- The toothed piece through which a worm bends a robot finger at its knuckle.
- It turns on a fixed 4 mm pin. From that axis, with y to the back and z along the straight finger:
  - the worm's axis lies at y 10 and runs along z. The worm is hardened, single start, right hand, module 0.5, pressure angle 20°, pitch diameter 6, and 28 of its turns make one turn of the joint;
  - a 2.1 mm dowel in the finger segment, at y 0.7, z 4.2, must be carried along.
- Travel: 9° backward to 69° forward.
- Peak torque 2.37 N m. The worm holds the grip when power is off.
- The segment has a slot 4.1 wide for it, with its floor at z 6.5.
- Grease-lubricated, not sealed. Yearly need: 1,600.

The 78° of travel sets the fan. I centre the teeth on the travel, so the worm meets them from 39° on one side to 39° on the other. Eleven teeth span 141° and leave some 32° beyond the worm at either end.

The tooth load is 2.37 / 0.007 = 339 N on a width of 4 mm. The flanks are therefore throated to wrap round the worm, in 16MnCr5 that is milled, case-hardened and polished.

The dowel sits in a tail, 110° from the middle of the fan and so clear of the teeth. It is only 4.26 mm from the axis and carries 557 N at peak. Its hole is 2.09 mm, a press fit, because play there would show many times larger at the fingertip. About 1 mm of steel surrounds it, and 1.2 mm separates it from the bore.

The bore is reamed to 4.03 mm and turns directly on the pin.

The part in FreeCAD (millimetres):

```python
"""Knuckle sector. Here z is the joint's axis and +x the middle of the fan.

With the finger straight, +x lies 30 degrees from the brief's y, away from the fingertip.
"""

import math

import FreeCAD as App
import Part
from FreeCAD import Vector

PIN_SNUG = 2.09
AXLE_EYE = 4.03
MODULE, PRESSURE_ANGLE, BACKLASH = 0.5, 20, 0.05
WORM_PITCH_D = 6
WORM_D = WORM_PITCH_D + 2 * MODULE
LEAD = math.pi * MODULE
SECTOR_TEETH = 28
SWING_TEETH = 20
PROFILE_SHIFT = {SWING_TEETH: 0.4}  # only for a wheel of 20 teeth; this sector has none
WHEEL_W = 4
THROAT_ROOT_R, THROAT_TIP_R = WORM_D / 2 + MODULE / 4, 12  # how a throated wheel's roots and tips curve round its worm
SECTOR_HUB_R = 3.3
KNUCKLE_FAN = 11
SECTOR_ANGLE, DRIVE_PIN, SECTOR_TAIL_R = -30, (0.7, 4.2), 2.05  # the sector drives by a pin in its tail, clear of the teeth


def turn(point, angle):
    """A point of a sketch, turned about the sketch's origin."""
    u, v = point
    c, s = math.cos(math.radians(angle)), math.sin(math.radians(angle))
    return (u * c - v * s, u * s + v * c)


def belt(*wheels):
    """The outline of a belt led anticlockwise round circles (u, v, radius); a negative radius is a hollow."""
    following = wheels[1:] + wheels[:1]
    runs = []
    for (u0, v0, r0), (u1, v1, r1) in zip(wheels, following):
        angle = math.atan2(v1 - v0, u1 - u0) - math.acos((r0 - r1) / math.hypot(u1 - u0, v1 - v0))
        out = Vector(math.cos(angle), math.sin(angle), 0)
        runs.append((Vector(u0, v0, 0) + out * r0, Vector(u1, v1, 0) + out * r1))
    edges = []
    for (start, end), (onward, _), (u, v, r) in zip(runs, runs[1:] + runs[:1], following):
        edges.append(Part.LineSegment(start, end).toShape())
        if (onward - end).Length > 1e-6:
            centre = Vector(u, v, 0)
            middle = centre + (end + onward - centre * 2).normalize() * abs(r)
            edges.append(Part.Arc(end, middle, onward).toShape())
    return Part.Face(Part.Wire(edges))


def trim(shape, sketch):
    sketch = sketch.translated(Vector(0, 0, -WHEEL_W))
    return shape.common(sketch.extrude(Vector(0, 0, 2 * WHEEL_W)))


def drill(shape, centre, diameter):
    return shape.cut(Part.makeCylinder(diameter / 2, 2 * WHEEL_W, Vector(*centre, -WHEEL_W)))


def pitch_radius(teeth):
    return MODULE * teeth / 2


def centres(teeth):
    return pitch_radius(teeth) + PROFILE_SHIFT.get(teeth, 0) * MODULE + WORM_PITCH_D / 2


def tip_radius(teeth, z):
    """Of a throated wheel, that far from its mid-plane."""
    return centres(teeth) - WORM_PITCH_D / 2 + MODULE + THROAT_TIP_R - math.sqrt(THROAT_TIP_R**2 - z * z)


def gap_flank(teeth, z, count=6):
    """From root to tip, the flank that the worm's thread generates in the plane z, on the +y side of a tooth gap that lies on +x."""
    pitch, axis, reach = pitch_radius(teeth), centres(teeth), math.sqrt(THROAT_ROOT_R**2 - z * z)

    def swept(radius, share):
        depth = reach + share * (axis - radius - reach)
        half = (LEAD / 2 + BACKLASH) / 2 - (math.hypot(depth, z) - WORM_PITCH_D / 2) * math.tan(math.radians(PRESSURE_ANGLE))
        thread = half + LEAD * math.atan2(z, depth) / math.tau
        roll = math.acos(min((axis - depth) / radius, 1))
        return math.degrees(thread / pitch + abs(roll - radius * math.sin(roll) / pitch))

    radii = [axis - reach + (tip_radius(teeth, z) - axis + reach) * (k / count) ** 2 for k in range(count + 1)]
    return [turn((radius, 0), max(swept(radius, k / 80) for k in range(81))) for radius in radii]


def throated_wheel(teeth, width):
    """A wheel about z whose teeth wrap round the worm, and bear on it along lines; one is centred on +x."""
    sections = []
    for z in (width * k / 6 for k in range(-3, 4)):
        rising = [turn(p, -180 / teeth) for p in gap_flank(teeth, z)]
        falling = [turn((u, -v), 180 / teeth) for u, v in reversed(gap_flank(teeth, -z))]
        tooth = []
        for flank, onward in ((rising, falling[0]), (falling, turn(rising[0], 360 / teeth))):
            curve = Part.BSplineCurve()
            curve.interpolate(Points=[Vector(*p, z) for p in flank], Parameters=[float(k) for k in range(len(flank))])
            tooth.append(curve.toShape())
            tooth.append(Part.LineSegment(Vector(*flank[-1], z), Vector(*onward, z)).toShape())
        sections.append(Part.Wire([
            edge.rotated(Vector(0, 0, 0), Vector(0, 0, 1), 360 * k / teeth) for k in range(teeth) for edge in tooth
        ]))
    return Part.makeLoft(sections, True, False, False, 8)


def fan(teeth):
    """The corners round a fan of teeth that ends in a tooth gap on each side."""
    root, half_angle = pitch_radius(SECTOR_TEETH) - 1.25 * MODULE - 0.1, 180 * teeth / SECTOR_TEETH
    return [turn((r, 0), side * half_angle) for r, side in ((root, -1), (14, -1), (14, 0), (14, 1), (root, 1))]


KNUCKLE_TAIL = turn(DRIVE_PIN, -SECTOR_ANGLE)


def sector_outline(pin):
    return belt((*pin, SECTOR_TAIL_R), (0, 0, SECTOR_HUB_R), *[(*corner, 0) for corner in fan(KNUCKLE_FAN)])


pin = KNUCKLE_TAIL

sector = throated_wheel(SECTOR_TEETH, WHEEL_W)
sector = trim(sector, sector_outline(pin))
sector = drill(sector, (0, 0), AXLE_EYE)
sector = drill(sector, pin, PIN_SNUG)

result = sector
Part.show(result)
```
